- Stands between two terminal screws and the fine copper strands they clamp.
- Datum: back end of a brass barrel, 17 mm across. Its well is 8 mm wide with full-round ends, from 4 mm outward to 6.5 mm inward of the barrel's axis, and 26 mm deep.
- Screws: M6 × 12 set screws with a 3 mm hexagon socket, 7 and 18 mm in front of the datum, entering from outward. Each presses with up to 3,200 N.
- Conductors of 13 to 21 mm², stripped 25 mm. An unscrewed terminal must open again by itself for the next wire.
- Room: 1 mm behind the datum, less 0.4 mm of barrel float; outward, 17.5 mm from the barrel's axis.
- Damp, bare copper and brass around it.
- 80,000 a year.

Opening by itself means the plate has to follow a screw both ways, so I bend a strip into a stirrup round the rear screw. The long leg, 24 mm, lies under both screw tips and spreads them over the strands. The short leg passes over the rear screw's outer end, and backing that screw out lifts the plate. The legs are 12.5 mm apart, 0.5 mm more than the screw's length. A 4.2 mm hole lets the 3 mm key through but not the M6 screw.

The strip is 0.46 mm thick, because the bend has to fit in the narrow space behind the barrel. Phosphor bronze bends to a 1 mm radius and keeps its shape; tin protects it against copper and brass in the damp. The width is 7.2 mm, leaving at most 0.4 mm each side in the well when centred, so that few strands can climb past. A progressive die pierces and bends it.

CAD program (build123d, mm):

```python
"""Pressure plate. A stirrup round the rear terminal screw: the tips press its long leg on the strands, and backing out lifts it by its short leg.
x runs forward from the barrel's back end; z runs outward from the face under the tips, which is 1.6 outward of the barrel's axis when the terminal is open."""

from build123d import *

PLAY = 0.25
BARREL_L = 35
TERMINAL_L = 12
TERMINAL_Z = (17, 28)
PAD_T = 0.46
PAD_W = 7.2
PAD_L = 24
PAD_BEND = 1
PAD_SPAN, PAD_HOOK, PAD_HOLE_D = TERMINAL_L + 2 * PLAY, 11, 4.2

with BuildPart() as part:
    with BuildSketch(Plane.XZ) as side:
        Polygon((0, 0), (0, PAD_SPAN), (PAD_HOOK, PAD_SPAN), (PAD_HOOK, PAD_SPAN + PAD_T), (-PAD_T, PAD_SPAN + PAD_T),
                (-PAD_T, -PAD_T), (PAD_L, -PAD_T), (PAD_L, 0), align=None)
        fillet(side.vertices().group_by(Axis.X)[1], PAD_BEND)
        fillet(side.vertices().group_by(Axis.X)[0], PAD_BEND + PAD_T)
    extrude(amount=PAD_W / 2, both=True)
    # hole for the hexagon key
    with Locations((BARREL_L - TERMINAL_Z[1], 0, PAD_SPAN + PAD_T)):
        Hole(PAD_HOLE_D / 2, PAD_T)

result = part.part
```
